- The front end of a toy rifle held by a robot; it should glow when the rifle "fires".
- It goes over the barrel's tip, 12.0 mm across at the end and 12.2 mm across 5 mm further back. It must sit straight and stay on for good.
- Light from a red lamp comes along the barrel's 9.2 mm bore. It should be seen from the front and from both sides.
- Handled and knocked by children, so no sharp front edge.
- It should match the muzzle of the robot's cannon, which is gold.
- Quantity: 50,000 a year.

Light has to leave forward and sideways, so this is a hollow sleeve, 16.4 mm across and 21 mm long. An 8 mm opening in front shows the lamp directly, and three slots of 6.7 × 1.5 mm on each of two opposite sides show it from beside.

The slots settle the mould. Parted along the axis, it forms them in its opening direction, and one slide draws the bore out at the rear. The bore therefore only narrows towards the front: a 5 mm deep socket, then about 11 mm, then 8 mm.

The socket tapers from 12.3 to 12.1 mm, a thin gap for cement round the barrel, and its step stops the barrel's end so that the muzzle sits straight. The wall is about 2 mm there and 2.7 mm further forward. Two grooves 0.5 mm deep ring the rear end, and the front edge is rounded by 1 mm. ABS cements well and takes the gold paint.

CAD program (build123d, mm):

```python
"""Rifle muzzle. It lies along y; the lamp shines through its slots."""

import math
from build123d import *

RELIEF_DRAFT = 0.6


def tan(degrees):
    return math.tan(math.radians(degrees))


def strip(line, width, r=0):
    """The outline of a band along a polyline."""
    at = [Vector(*p[:2]) for p in line]
    ways = [(b - a).normalized() for a, b in zip(at, at[1:])]
    outs = [Vector(-(a + b).Y, (a + b).X) * (width / 2 / (1 + a.dot(b))) for a, b in zip([ways[0], *ways], [*ways, ways[-1]])]
    return [(p.X, p.Y, r) for p in [*(p + o for p, o in zip(at, outs)), *(p - o for p, o in zip(at[::-1], outs[::-1]))]]


def outline(points, w=0.0, t=0.0):
    """A closed wire at height w through corners (u, v) or (u, v, radius), inset by t; radii shrink to fit."""
    at = [Vector(p[0], p[1], w) for p in points]
    hand = math.copysign(1, sum(a.cross(b).Z for a, b in zip(at, at[1:] + at[:1])))
    ways = [(b - a).normalized() for a, b in zip(at, at[1:] + at[:1])]
    halves = [math.acos(min(a.dot(b), 1)) / 2 for a, b in zip(ways[-1:] + ways, ways)]
    needs = [p[2] * math.tan(half) if p[2:] else 0 for p, half in zip(points, halves)]
    crowded = [(need + needs[k - 1]) / (at[k] - at[k - 1]).length for k, need in enumerate(needs)]
    corners = []
    for k, (p, half) in enumerate(zip(points, halves)):
        a, b, worst = ways[k - 1], ways[k], max(crowded[k], crowded[(k + 1) % len(at)])
        tip = at[k] + Vector(-(a + b).Y, (a + b).X) * (hand * t / (1 + a.dot(b)))
        if not needs[k]:
            corners.append([tip])
            continue
        r = max(p[2] * (0.94 / worst if worst > 1 + 1e-6 else 1) - t * hand * math.copysign(1, a.cross(b).Z), 0.2)
        corners.append([tip - a * r * math.tan(half), tip + (b - a).normalized() * r * (1 / math.cos(half) - 1), tip + b * r * math.tan(half)])
    edges = []
    for c, d in zip(corners, corners[1:] + corners[:1]):
        if len(c) > 1:
            edges.append(Edge.make_three_point_arc(*c))
        if (d[0] - c[-1]).length > 1e-5:
            edges.append(Edge.make_line(c[-1], d[0]))
    return Wire(edges)


def prism(points, w1, t=0.0, w0=0.0, draft=1.0, bevel=0.0, at=0.0):
    """An outline drawn up from w0 to w1, true to size at height at, with draft and a bevelled top edge."""
    levels = [(w0, 0), (w1 - bevel, 0), (w1, bevel)] if bevel else [(w0, 0), (w1, 0)]
    wires = [outline(points, w, t + more + (w - at) * tan(draft)) for w, more in levels]
    return Solid.make_loft(wires, ruled=True) if draft or bevel else Solid.extrude(Face(wires[0]), (0, 0, w1 - w0))


def cutter(points, w0=0.0, grow=0.0):
    """A window or trim that opens outward from w0, as the cavity forms it."""
    return prism(points, 95, -grow, w0, -RELIEF_DRAFT, at=w0)


def lying(profile, at=(0, 0), heading=90, t=0.0, whole=False, cone=1):
    """The upper half of a turned form whose axis lies in the parting plane; profile: (along the axis, radius, corner radius)."""
    (a0, r0, *_), (a1, r1, *_) = profile[0], profile[-1]
    face = Face(outline([(a0 - r0 * tan(cone), -t), *profile, (a1 + r1 * tan(cone), -t)], 0, t))
    return Pos(*at) * Rot(0, 0, heading) * Solid.revolve(face, 360 if whole else 180, Axis.X)


def other_half(part):
    return part.mirror(Plane.XY)


def capsule(a, b, width):
    """The outline of a slot with round ends about a and b."""
    a, b = Vector(*a), Vector(*b)
    more = (b - a).normalized() * width / 2
    return strip([tuple(a - more), tuple(b + more)], width, width / 2)


BARREL_TIP = 6  # its radius in the muzzle
MUZZLE_R, MUZZLE_LONG, MUZZLE_SEAT = 8.2, 21, 5


def muzzle_bore(t=0.0):
    r = BARREL_TIP + t
    return lying([(-1, r + 0.17), (MUZZLE_SEAT, r + 0.07), (MUZZLE_SEAT, r - 0.4), (MUZZLE_LONG - 2, r - 0.6), (MUZZLE_LONG - 2, r - 2), (MUZZLE_LONG + 1, r - 2)], whole=True)


rings = [p for a in (2, 4.6) for p in ((a, MUZZLE_R), (a + 0.2, MUZZLE_R - 0.5), (a + 0.9, MUZZLE_R - 0.5), (a + 1.1, MUZZLE_R))]
with BuildPart() as muzzle:
    add(lying([(0, MUZZLE_R), *rings, (MUZZLE_LONG, MUZZLE_R, 1)], whole=True))
    add(muzzle_bore(), mode=Mode.SUBTRACT)
    for v in (9.5, 13, 16.5):
        slot = cutter(capsule((-2.6, v), (2.6, v), 1.5), 3)
        add([slot, other_half(slot)], mode=Mode.SUBTRACT)

result = muzzle.part
```
